We need the upright housing of a lifting positioner; 40 a year. Datum: column front x = 0, centre plane y = 0, floor z = 0.

It stands on a leg frame at z = 112, on legs 60 mm wide centred at y = ±326 that end at x = 560. A lid closes it at z = 1,762. Guide rails inside are carried by its side walls and bring in about 8 kN·m of forward bending.

A carriage 556 mm wide goes in from the front and must stay reachable. Two cover strips are screwed to the front with M6 at y = ±297, z = 140, 365, 740, 1,100, 1,495 and 1,735.

The rear takes a door of 476 x 1,038 mm centred at z = 983, two M20 cable glands at y = -10 and 40, z = 300, and an M30 socket at y = -120, z = 330. Workshop dust and knocks.

The housing must be open in front, yet stiff enough for rails. One S235 sheet, 8 mm thick, is laser cut and bent into a C, which leaves no long corner seams to weld.

It is 665 mm wide, so each side wall lands near the middle of its leg. The side walls are 505 mm deep, up to the rear chamfers. Alone they give 2 x 8 x 505² / 6 = 680 cm³, so 8 kN·m makes about 12 MPa.

The front edges turn inward and leave 564 mm, 4 mm more than the carriage on each side. These flanges also stiffen the open edge and take the M6 threads, which are tapped after welding so that they sit where the strips need them.

The door's opening is 3 mm larger all round than the door. It leaves a strip of rear wall on each side for hinges and locks. The rear corners are chamfered by 55 mm, and all bends have a 12 mm inside radius.

The part in CadQuery (millimetres):

```python
"""Column shell. z = 0 is its lower edge, 112 over the floor; x and y are the brief's."""

import cadquery as cq

COL_D, COL_W, COL_CHAMFER, COL_WALL, COL_BEND = 560, 665, 55, 8, 12
COL_TOP = 1765
LID_T = 3
SHELL_TOP = COL_TOP - LID_T
OPENING = 564  # front opening
GLAND_D, GLAND_Z, GLAND_Y = 20.5, 300, (-10, 40)
EARTH_SOCKET = (-120, 330)
SOCKET_THREAD = (30, 1.5)
LEG_H = 100
PAD_T = 12
LEG_TOP = PAD_T + LEG_H
STRIP_HOLE_Y, STRIP_HOLE_Z = 297, (140, 365, 740, 1100, 1495, 1735)
DOOR_W = 476
DOOR_H = 1038
DOOR_Z = 983
DOOR_GAP = 3
EDGE_BREAK = 0.3  # of the cut edges that a hand meets

height = SHELL_TOP - LEG_TOP
front = cq.Workplane("YZ", origin=(0, 0, -LEG_TOP))
back = cq.Workplane("YZ", origin=(COL_D - COL_WALL, 0, -LEG_TOP))

opening = cq.Workplane("XY").box(COL_WALL, OPENING, height, centered=(False, True, False))
door = (
    back.center(0, DOOR_Z)
    .rect(DOOR_W + 2 * DOOR_GAP, DOOR_H + 2 * DOOR_GAP)
    .extrude(COL_WALL)
    .edges("|X")
    .fillet(4)
)
glands = back.pushPoints([(y, GLAND_Z) for y in GLAND_Y]).circle(GLAND_D / 2).extrude(COL_WALL)
socket = back.pushPoints([EARTH_SOCKET]).circle(SOCKET_THREAD[0] / 2 + 0.25).extrude(COL_WALL)
strip_holes = (  # M6 for the edge strips
    front.pushPoints([(s * STRIP_HOLE_Y, z) for s in (-1, 1) for z in STRIP_HOLE_Z])
    .circle(6 / 2)
    .extrude(COL_WALL)
)

shell = (
    cq.Workplane("XY")
    .box(COL_D, COL_W, height, centered=(False, True, False))
    .edges("|Z and >X")
    .chamfer(COL_CHAMFER)
    .edges("|Z")
    .fillet(COL_BEND + COL_WALL)
    .faces("<Z or >Z")
    .shell(-COL_WALL)
    .cut(opening)
    .cut(door)
    .cut(glands)
    .cut(socket)
    .cut(strip_holes)
)

# The long edges of the sheet's cut faces, which are no wider than it is thick
result = (
    shell.faces("%PLANE")
    .filter(lambda face: 2 * face.Area() < COL_WALL * face.outerWire().Length())
    .edges()
    .filter(lambda edge: edge.Length() > 5 * COL_WALL)
    .chamfer(EDGE_BREAK)
)
```
